- Carries 24 suction cups and feeds them vacuum as two separate halves, split at x = 0. Datum: centre of top face.
- Cups: G1/4, 6 mm thread, 20 mm seats at z -13; eight columns 62.5 apart, three rows 71 apart, centred.
- Columns at (±57.5, ±57.5): round ends 13.5 mm (15.5 at -57.5, -57.5), 2 mm sunk, M8 screws from below.
- Flat lids close the top. M4 threads: (±65, ±135 and ±205, ±80), (±227, ±35.5), (-54, ±20), (±11.5, ±35.5), (±19.5, ±76.5), (±227.5, ±81).
- M4 screws pass upward at (96.5, -19), (54, 20), (-96.5, ±19). Pressed 4 mm pins: (96.5, 19), (46, 20).
- A 6 mm key passes at (±34.6, ±20).
- Pull per cup, inner to outer column: 33, 39, 46, 53 N. Vacuum: 90 kPa.
- Room: 471 x 175 mm, corners 14.5 mm.
- 200 a year.

The plate has to be manifold and beam at once, so I mill both from one piece of 6061-T6. From above come two chambers 4 mm deep, each ringed by a 1.5 mm groove that squeezes a 2 mm cord by a quarter. The metal stays full height round the columns and the key's way. Posts of 12 mm hold the lids up, and islands with their own O-rings let screws and pins through.

The plate itself is 6.5 mm thick, which leaves a 2.5 mm chamber floor. The cup threads need more depth, so 22 mm bosses reach down to z -13, strung on 5 mm ribs. Port drillings stop 3 mm below the top. The outer rows sit on the chamber's edge, and 1.5 mm of metal stays under the seal groove there.

Just outboard of the columns the cups bend the plate with 37 N m. Over 500 mm³ that is 74 MPa, about a quarter of yield.

The part in build123d (millimetres):

```python
"""Cup plate."""

import math
from build123d import *

M4 = (4, 0.7, 3.3)
G14 = (13.16, 1.337, 11.8)
M4_CLEAR = 4.5
M8_CLEAR = 9
DRILL_POINT = 118
LEAD = 0.5  # lead-in at seats and pilots
PRESS = 0.02  # interference of steel pins
PITCH_X, PITCH_Y, COLUMNS, ROWS = 62.5, 71, 8, 3
CUP_H = 39
FITTING_H = 5
BOSS_D, BOSS_Z = 22, CUP_H + FITTING_H
PLATE_X, PLATE_Y, PLATE_R, PLATE_T, PLATE_Z = 234.5, 86.5, 14, 6.5, 57  # x and y are half sizes
PLATE_H = PLATE_Z - BOSS_Z
RIB_W, RIB_R, PORT_TAP, PORT_DRILL = 5, 9, 8, 10
CHAMBER_X0, CHAMBER_X1, CHAMBER_DEPTH, CHAMBER_R = 22.5, 219, 4, 6
CORD_D, GROOVE_W, GROOVE_DEPTH, GROOVE_OFFSET = 2, 2.8, 1.5, 3
ACCESS_D, BAY_X, BAY_W, SUPPORT_BAY_W = 9, 54, 21, 32  # the chambers go round the key's way to the robot screws, and round the supports
ISLAND_X, ISLAND_Y, ISLAND_D, ISLAND_RING = 96.5, 19, 16, (8, CORD_D)  # the blocks' screws and pins pass the chambers here
POST_X, POST_D = (135, 177), 12
LID_SCREW_X, LID_SCREW_PITCH, LID_SCREW_Y, LID_SCREW_END = 65, 70, 80, 227
SEAM_SCREW = (19.5, 76.5)
CORNER_SCREW = (227.5, 81)
SUPPORT_XY = 57.5
SUPPORT, KEY_SUPPORT = (14, 13.5), (16, 15.5)  # across flats, and spigot; one stouter support lets the top plate on one way only
SUPPORT_SEAT = 2
FOOT_PLAY = 0.1
ROBOT_PCD = 80
ROBOT_ANGLES = (30, 150, 210, 330)
BLOCK_PIN_X = 46
BLOCK_PIN_D = 4
STANDOFF_X = 11.5
DOWN = (Align.CENTER, Align.CENTER, Align.MAX)
SIDES = (-1, 1)


def sin(degrees):
    return math.sin(math.radians(degrees))


def cos(degrees):
    return math.cos(math.radians(degrees))


def tan(degrees):
    return math.tan(math.radians(degrees))


def polar(radius, angles):
    return [(radius * cos(a), radius * sin(a)) for a in angles]


def quartet(x, y):
    return [(x, -y), (x, y), (-x, y), (-x, -y)]


def facing(point, normal, x_dir=None):
    """A place on a face, with z along the face's normal."""
    return Location(Plane(point, x_dir=x_dir, z_dir=normal))


ROW_Y = [(k - (ROWS - 1) / 2) * PITCH_Y for k in range(ROWS)]
COLUMN_X = [(k - (COLUMNS - 1) / 2) * PITCH_X for k in range(COLUMNS)]
CUPS = [(x, y) for x in COLUMN_X for y in ROW_Y]  # the first twelve are zone 1
SUPPORTS = quartet(SUPPORT_XY, SUPPORT_XY)
SUPPORT_KINDS = [(SUPPORTS[:3], SUPPORT), (SUPPORTS[3:], KEY_SUPPORT)]
POSTS = [(x, s * PITCH_Y / 2) for x in POST_X for s in SIDES]  # of zone 2
ISLANDS = quartet(ISLAND_X, ISLAND_Y)
STANDOFFS = quartet(STANDOFF_X, PITCH_Y / 2)
SEAM_SCREWS, CORNER_SCREWS = quartet(*SEAM_SCREW), quartet(*CORNER_SCREW)
ROBOT_SCREWS = polar(ROBOT_PCD / 2, ROBOT_ANGLES)
BAY_Y = ROBOT_SCREWS[0][1]
LID_SCREWS = [*(p for k in range(3) for p in quartet(LID_SCREW_X + k * LID_SCREW_PITCH, LID_SCREW_Y)), *quartet(LID_SCREW_END, PITCH_Y / 2), *quartet(BAY_X, BAY_Y)[2:]]
BLOCK_SCREWS, BLOCK_PINS = [ISLANDS[0], (BAY_X, BAY_Y), *ISLANDS[2:]], [ISLANDS[1], (BLOCK_PIN_X, BAY_Y)]  # two screws for each block, and the generator's pins


def bore(d, depth, lead=0, point=False):
    """Cuts a hole down from the current places; a drilled one ends in the drill's point."""
    Cylinder(d / 2, depth, align=DOWN, mode=Mode.SUBTRACT)
    if point:
        with Locations((0, 0, -depth)):
            Cone(0, d / 2, d / 2 / tan(DRILL_POINT / 2), align=DOWN, mode=Mode.SUBTRACT)
    if lead:
        Cone(d / 2, d / 2 + lead, lead, align=DOWN, mode=Mode.SUBTRACT)


def pilot_depth(thread, depth):
    return round(depth + 2.5 * thread[1], 1)


def tapped(thread, depth, drilled=None):
    """Cuts a blind thread; with `drilled`, its pilot hole has a flat bottom at that depth."""
    bore(thread[2], drilled or pilot_depth(thread, depth), point=not drilled)
    bore(thread[0], depth)


def rib_outline():
    """One row of port bosses, strung on its rib."""
    with BuildSketch() as row:
        Rectangle(COLUMN_X[-1] - COLUMN_X[0], RIB_W)
        with Locations([(x, 0) for x in COLUMN_X]):
            Circle(BOSS_D / 2)
        fillet([v for v in row.vertices() if abs(abs(v.Y) - RIB_W / 2) < 1e-3], RIB_R)
    return row.sketch


def chamber_outline():
    """Zone 2's chamber, with bays for the supports and for the key to the robot screws."""
    with BuildSketch() as chamber:
        with Locations(((CHAMBER_X0 + CHAMBER_X1) / 2, 0)):
            Rectangle(CHAMBER_X1 - CHAMBER_X0, 2 * PITCH_Y)
        with Locations([(SUPPORT_XY, s * PITCH_Y) for s in SIDES]):
            SlotCenterToCenter(2 * (PITCH_Y - SUPPORT_XY), SUPPORT_BAY_W, rotation=90, mode=Mode.SUBTRACT)
        with Locations([(0, s * BAY_Y) for s in SIDES]):
            SlotCenterToCenter(2 * BAY_X, BAY_W, mode=Mode.SUBTRACT)
        fillet([v for v in chamber.vertices() if abs(v.Y) > PITCH_Y - 1 or v.X < CHAMBER_X0 + 1], CHAMBER_R)
    return chamber.sketch


def chamber_floor():
    """The chamber less its islands, and the posts that keep the lid from caving in."""
    chamber = chamber_outline()
    with BuildSketch() as floor:
        add(chamber)
        with Locations(POSTS):
            Circle(POST_D / 2, mode=Mode.SUBTRACT)
        with Locations(ISLANDS[:2]):
            Circle(ISLAND_D / 2, mode=Mode.SUBTRACT)
    return floor.sketch


def cord_outline(out=0):
    """The middle line of the seal round zone 2's chamber, or a line `out` beside it."""
    chamber = chamber_outline()
    with BuildSketch() as cord:
        add(chamber)
        offset(amount=GROOVE_OFFSET + out)
    return cord.sketch


rib, chamber = rib_outline(), chamber_floor()
groove = cord_outline(GROOVE_W / 2) - cord_outline(-GROOVE_W / 2)
with BuildPart() as plate:
    with BuildSketch():
        RectangleRounded(2 * PLATE_X, 2 * PLATE_Y, PLATE_R)
    extrude(amount=-PLATE_T)
    with BuildSketch():
        with Locations([(0, y) for y in ROW_Y]):
            add(rib)
    extrude(amount=-PLATE_H)
    with BuildSketch():  # two chambers
        add(chamber)
        mirror(about=Plane.YZ)
    extrude(amount=-CHAMBER_DEPTH, mode=Mode.SUBTRACT)
    with BuildSketch():  # seal grooves
        add(groove)
        mirror(about=Plane.YZ)
        with Locations(ISLANDS):
            Circle((sum(ISLAND_RING) + GROOVE_W) / 2)
            Circle((sum(ISLAND_RING) - GROOVE_W) / 2, mode=Mode.SUBTRACT)
    extrude(amount=-GROOVE_DEPTH, mode=Mode.SUBTRACT)
    with Locations([facing((x, y, -PLATE_H), (0, 0, -1)) for x, y in CUPS]):
        tapped(G14, PORT_TAP, PORT_DRILL)  # G1/4 cup ports, which open into the chambers
    for places, (_, spigot) in SUPPORT_KINDS:
        with Locations(places):
            bore(spigot + FOOT_PLAY, SUPPORT_SEAT, LEAD)
            bore(M8_CLEAR, PLATE_T)
    with Locations(ROBOT_SCREWS):  # a long 6 mm key goes up through these
        bore(ACCESS_D, PLATE_T)
    with Locations(BLOCK_SCREWS):
        bore(M4_CLEAR, PLATE_T)
    with Locations(BLOCK_PINS):
        bore(BLOCK_PIN_D - PRESS, PLATE_T)
    with Locations(LID_SCREWS + STANDOFFS + SEAM_SCREWS + CORNER_SCREWS):
        bore(M4[0], PLATE_T)

result = plate.part
```
